Each cell's oxygen side needs a frame, 6,800 a year. Datum: stack axis, x right, y back, mm.

It surrounds a metal inlay 49 × 53 × 1.2 with 25 channels along x, pitch 2. Above is a flat plate, 85 square, corners cut 8; below, a bonded film. Sleeves of 7 pass at (±35.5, ±14), (±14, ±35.5), (±33.5, ±33.5). A jig key runs in a notch, 4 wide and 1.5 deep, in the back edge at x = 24.

Water at 3.5 L/h runs between 7.5 holes at (±34.5, 0), shared among all channels. Hydrogen at 25 bar passes (0, −34.5) inside an O-ring, 4 × 1.6, reaching from plate to film. Its leakage must exit at the front edge.

A rubber bead, 1.2 wide and 0.8 high, seals the top along a 60 × 56.5 loop with R5.5 ears round the water holes. Another presses from below along 52 × 56.5, with an R4.5 ear round the hydrogen. Clamp 15 MPa, 75 °C.

PEEK withstands hot water and oxygen and creeps little, and 6,800 a year suit injection moulding. The frame is 1.2 mm thick, flush with its inlay, and squeezes the O-ring's 1.6 mm cord 25%. The window leaves 0.1 mm all round.

All grooves are in the top face, so the bonded face stays flat. None is deeper than 0.6 mm, which leaves a 0.6 floor. The bead's groove is 1.7 × 0.6 and squeezes it 25%.

From each water hole, two feeds 1.2 mm wide reach a header 2 mm wide. From there, 25 throats of 0.5 × 0.25 mm serve the channels. Each has about a tenth of the header's section, so the throats resist more than the header, which evens out the flow. The ribs between them back the bead below.

A 0.6 × 0.3 mm groove rings the O-ring's bore and opens at the front edge. A flute in the bore brings it leakage from the ring's lower face.

The model, in build123d:

```python
"""Anode frame. Water, seal and bleed groove lie in its upper face. Its lower face is one flat land, sealed by the subgasket that is laminated to it."""

from build123d import *

SIDE = 85
CORNER_CUT = 8  # bipolar plates and frames, at 45 degrees
CUT_R = 0.5  # corners of stamped and moulded outlines
KEY_ASIDE, KEY_W, KEY_DEPTH = 24, 4, 1.5  # a notch in the back of every layer runs on the stacking jig's key bar: none goes on turned or upside down
ROD_OUT, ROD_ASIDE = 35.5, 14  # two along each side
ROD_CORNER = 33.5  # two on each diagonal
SLEEVE_HOLE = 7.4
ANODE_FRAME_T = 1.2
ANODE, ANODE_PLAY = (49, 53), 0.1  # the anode felt reaches 0.5 over the subgasket
INLAY_R = 0.4
CHANNELS = 25
CHANNEL_PITCH = 2
WATER_IN, WATER_OUT, HYDROGEN = 0, 180, 270
WATER = (WATER_IN, WATER_OUT)
WAY_OUT, WATER_WAY_D, GAS_WAY_D = 34.5, 7.5, 3.5  # manifolds; the hydrogen's lies outside the anode seal, and the water's outside the cathode seal
FEEDS, FEED_PITCH, FEED_W = 2, 2.4, 1.2  # from a manifold to its header; narrow, so that all cells get the same flow
HEADER_OUT, HEADER_W, HEADER_L = 27.2, 2, 50.5  # spreads the water over the channels
THROAT_W, THROAT_DEPTH, THROAT_ROOT_R = 0.5, 0.25, 0.2  # from a header to each channel; they resist more than the headers, so that the edge channels get their water
LOOP_DEPTH, LOOP_R = 56.5, 3
ANODE_LOOP = (60, LOOP_DEPTH)
WATER_EAR_R = 5.5
SEAL_BLEND = 1.2
GROOVE_W, GROOVE_DEPTH, ROOT_R = 1.7, 0.6, 0.3  # the water's feeds and headers are as deep: no floor is under 0.6
GAS_RING_ID, GAS_RING_CORD = 4, 1.6  # through the anode frame, from plate to subgasket: squeezed 25%
GAS_RING_BORE = GAS_RING_ID + 2 * GAS_RING_CORD
BLEED_R, BLEED_W, BLEED_DEPTH, BLEED_ROOT_R = 4.5, 0.6, 0.3, 0.2  # a groove between gas O-ring and anode seal, open to the pack's edge: what passes the ring goes to the air, not the oxygen
FLUTE_DEPTH = 0.4  # in the ring's bore: leads what passes the ring's lower face up to that groove
QUARTERS = (0, 90, 180, 270)


def around(angles, out, aside=0, z=0):
    """Places at these angles about the stack's axis, each with its x pointing outward."""
    return [Rot(0, 0, angle) * Pos(out, aside, z) for angle in angles]


RODS = [*around(QUARTERS, ROD_OUT, -ROD_ASIDE), *around(QUARTERS, ROD_OUT, ROD_ASIDE), *(place * Rot(0, 0, 45) for place in around(QUARTERS, ROD_CORNER, ROD_CORNER))]
WATER_WAYS, GAS_WAY = around(WATER, WAY_OUT), around([HYDROGEN], WAY_OUT)[0]


def oblong(size, radius, grow=0):
    """A rounded rectangle, grown all round."""
    with BuildSketch() as plan:
        RectangleRounded(size[0] + 2 * grow, size[1] + 2 * grow, radius + grow)
    return plan.sketch


def pack_outline(water_d=WATER_WAY_D, gas_d=GAS_WAY_D):
    """The pack's square, with cut corners, key notch, sleeve holes and manifolds."""
    with BuildSketch() as outline:
        Rectangle(SIDE, SIDE)
        chamfer(outline.vertices(), CORNER_CUT)
        with Locations((KEY_ASIDE, SIDE / 2)):
            Rectangle(KEY_W, 2 * KEY_DEPTH, mode=Mode.SUBTRACT)
        fillet(outline.vertices(), CUT_R)
        for places, d in ((RODS, SLEEVE_HOLE), (WATER_WAYS, water_d), ([GAS_WAY], gas_d)):
            with Locations(*places):
                Circle(d / 2, mode=Mode.SUBTRACT)
    return outline.sketch


def sealed_room(size, ears, grow):
    """What a seal's centre line encloses, grown all round: a loop round the window, with an ear of the given radius at each place."""
    with BuildSketch() as room:
        add(oblong(size, LOOP_R, grow))
        for place, ear_r in ears:
            with Locations(place):
                SlotCenterPoint((-2 * ear_r, 0), (0, 0), 2 * (ear_r + grow))
            root = (place * Pos(-4 * ear_r, 0)).position
            fillet(room.vertices().sort_by_distance(root)[:2], max(SEAL_BLEND - grow, ROOT_R))
    return room.sketch


def anode_room(grow):
    return sealed_room(ANODE_LOOP, [(way, WATER_EAR_R) for way in WATER_WAYS], grow)


def seal_track(room, width):
    """A seal or its groove, round this room."""
    with BuildSketch() as track:
        add(room(width / 2))
        add(room(-width / 2), mode=Mode.SUBTRACT)
    return track.sketch


def recess(plan, depth=GROOVE_DEPTH, root_r=ROOT_R):
    """A groove, channel or rebate in a frame: this plan, sunk from z = 0 down to a floor with round roots."""
    with BuildPart() as room:
        extrude(plan, depth, dir=(0, 0, -1))
        fillet(room.edges().group_by(Axis.Z)[0], root_r)
    return room.part


with BuildSketch() as throats:
    with GridLocations(0, CHANNEL_PITCH, 1, CHANNELS):  # the ribs between them stand behind the cathode seal
        Rectangle(2 * HEADER_OUT, THROAT_W)
with BuildSketch() as headers:
    with Locations(*around(WATER, HEADER_OUT)):
        RectangleRounded(HEADER_W, HEADER_L, CUT_R)
        with GridLocations(0, FEED_PITCH, 1, FEEDS):
            Rectangle(WAY_OUT - HEADER_OUT, FEED_W, align=(Align.MIN, Align.CENTER))
with BuildSketch() as bleed:
    with Locations(GAS_WAY):
        Circle(BLEED_R + BLEED_W / 2)
        Circle(BLEED_R - BLEED_W / 2, mode=Mode.SUBTRACT)
    with Locations(GAS_WAY * Pos(-BLEED_R, 0)):  # from the flute
        Rectangle(BLEED_R, BLEED_W, align=(Align.MIN, Align.CENTER))
    with Locations(GAS_WAY * Pos(BLEED_R, 0)):  # to the edge
        Rectangle(SIDE / 2 - WAY_OUT, BLEED_W, align=(Align.MIN, Align.CENTER))
recesses = [
    recess(headers.sketch), recess(throats.sketch, THROAT_DEPTH, THROAT_ROOT_R),
    recess(seal_track(anode_room, GROOVE_W)), recess(bleed.sketch, BLEED_DEPTH, BLEED_ROOT_R),
]
with BuildPart() as frame:
    with BuildSketch():
        add(pack_outline(gas_d=GAS_RING_BORE))
        add(oblong(ANODE, INLAY_R, ANODE_PLAY), mode=Mode.SUBTRACT)
        with Locations(GAS_WAY * Pos(-FLUTE_DEPTH, 0)):  # the flute, on the side where the cathode seal doesn't pass under it
            SlotOverall(GAS_RING_BORE, BLEED_W, mode=Mode.SUBTRACT)
    extrude(amount=ANODE_FRAME_T)
    with Locations((0, 0, ANODE_FRAME_T)):
        add(recesses, mode=Mode.SUBTRACT)

result = frame.part
```
